Clear lid over the front and top of a printer's chamber, opened by hand.

- Datum: the hinge axis, across the roof. Distances run forward and down from it.
- Side frames: inner faces 434 apart, with a rounded front corner of 129 mm radius about a point 297 forward and 130 down. Lip seals on the frames press on the lid's inside at a radius of 121.
- Two hinges, ±120 from the middle, each 40 wide: they lie on the lid 5 below the axis, with M4 bolts 15 forward, 20 apart.
- Hinge bar: aluminium, 330 × 40 × 3, fixed with foam tape inside the lid from 8 to 48 forward. The hinges' bolts go through it, and it spreads their moment along the edge.
- Front beam: rubber stops 418 forward, 140 down, ±150 from the middle.
- Door: overlaps the lid's front from 142 down, outside it.
- Guard magnet under the lid: M3 bolts 219 and 243 forward, 202 to the near side.
- Handle: M3 bolts 135 down, ±30 from the middle.
- It opens 115 degrees; the room may warm by 30 K. 50 a year.

One bent pane gives a clear view and leaves no joint over the work. It is cut flat from 4 mm acrylic by laser, then bent hot over a form; at fifty a year a simple form is all the tooling it needs.

- Width is 430, which leaves 2 mm to each frame for the lip seals to cover.
- The inside radius is 121, where the seals press. A 20 mm straight leg below the bend meets the rubber stops and carries the handle above the door's edge.
- The rear edge ends 1 mm short of the hinge axis, with two notches 46 wide for the knuckles.
- Bolt holes are oversize, 5.5 for M4 and 4 for M3. Against aluminium, acrylic grows about 47 millionths a kelvin more: 240 × 30 × 0.000047 = 0.34 mm between the hinges, and each M4 bolt has 0.75 mm to either side.
- The pane weighs about 1 kg (0.51 × 0.43 m, 4 mm thick), light enough for one hand.

The model, in build123d:

```python
"""The lid, built about the centre of the frames' rounded front corner. Forward is -X, up is +Z, and the hinge axis is at x = 297, z = 130."""

from build123d import *

X, Y, Z = Vector(1, 0, 0), Vector(0, 1, 0), Vector(0, 0, 1)
FRONT = -1
BOTH = (-1, 1)
CUT = Mode.SUBTRACT
CLEAR_IN_PANE = {3: 4.0, 4: 5.5}  # acrylic needs room to grow
LENGTH, WIDTH, TOP = 650, 550, 580
SHOULDER_R = 129
FRAME_D = 58
ARC_X, ARC_Z = LENGTH / 2 - SHOULDER_R, TOP - SHOULDER_R
BAY_Y = WIDTH / 2 - FRAME_D
GLAZING_T = 4
GLAZING_R = 121
HINGE_X = 101
HINGE_REACH = 15
HINGE_PITCH = 20
HINGE_SPAN = 240
KNUCKLE_ROOM = (12, 46)
HOOD_HINGES_Y = [s * HINGE_SPAN / 2 for s in BOTH]
HOOD_LEG = 20
LEAF_W = 2 * BAY_Y - 4
HOOD_HANDLE_Z = 446
HANDLE_PITCH = 60
SWITCH_PITCH = 24
HOOD_SWITCH_X = -130
HOOD_KEY_Y = -202


def oblong(us, vs, r=0):
    return [(us[0], vs[0], r), (us[1], vs[0], r), (us[1], vs[1], r), (us[0], vs[1], r)]


def span(width, middle=0):
    return middle - width / 2, middle + width / 2


def rounded(points):
    """A face from corner points; a third number rounds that corner."""
    with BuildSketch() as sketch:
        Polygon(*[p[:2] for p in points], align=None)
        for u, v, r in (p for p in points if len(p) > 2 and p[2]):
            fillet(sketch.vertices().sort_by_distance((u, v, 0))[0], r)
    return sketch.sketch


def section(plane, outline, *voids):
    with BuildSketch(plane) as sketch:
        add(rounded(outline))
        for void in voids:
            add(rounded(void), mode=CUT)
    return sketch.sketch


def prism(axis, ends, outline, *voids, mode=Mode.ADD):
    """Extrudes along X an outline in (y, z), along Y one in (x, z), along Z one in (x, y)."""
    plane = Plane.YZ if axis is X else Plane.XZ if axis is Y else Plane.XY
    start = Plane(axis * min(ends), plane.x_dir, plane.z_dir)
    extrude(section(start, outline, *voids), abs(ends[1] - ends[0]), dir=axis, mode=mode)


def boss(points, way, d, length, mode=Mode.ADD):
    with Locations(*[Plane(p, z_dir=way) for p in points]):
        Cylinder(d / 2, length, align=(Align.CENTER, Align.CENTER, Align.MIN), mode=mode)


def drill(points, way, d, depth):
    boss(points, way, d, depth, CUT)


def hinge_holes(leaf):
    return [(HINGE_X + leaf * HINGE_REACH, y + s) for y in HOOD_HINGES_Y for s in span(HINGE_PITCH)]


def bent_pane(end, flat, leg, inner, thickness, ys):
    """A strip that comes over the roof, turns down round the centre of the frames' rounded corner (the origin) and ends in a leg."""
    outer = inner + thickness
    points = [(-end * flat, outer), (end * outer, outer, outer), (end * outer, -leg), (end * inner, -leg), (end * inner, inner, inner), (-end * flat, inner)]
    prism(Y, ys, points)


with BuildPart() as part:
    bent_pane(FRONT, ARC_X + HINGE_X - 1, HOOD_LEG, GLAZING_R, GLAZING_T, span(LEAF_W))
    drill([(x + ARC_X, y, GLAZING_R) for x, y in hinge_holes(-1)], Z, CLEAR_IN_PANE[4], GLAZING_T)
    for y in HOOD_HINGES_Y:
        prism(Z, (GLAZING_R, GLAZING_R + GLAZING_T), oblong(span(KNUCKLE_ROOM[0], ARC_X + HINGE_X), span(KNUCKLE_ROOM[1], y), 2), mode=CUT)
    drill([(x + ARC_X, HOOD_KEY_Y, GLAZING_R) for x in span(SWITCH_PITCH, HOOD_SWITCH_X)], Z, CLEAR_IN_PANE[3], GLAZING_T)
    drill([(-GLAZING_R, y, HOOD_HANDLE_Z - ARC_Z) for y in span(HANDLE_PITCH)], -X, CLEAR_IN_PANE[3], GLAZING_T)

result = part.part
```
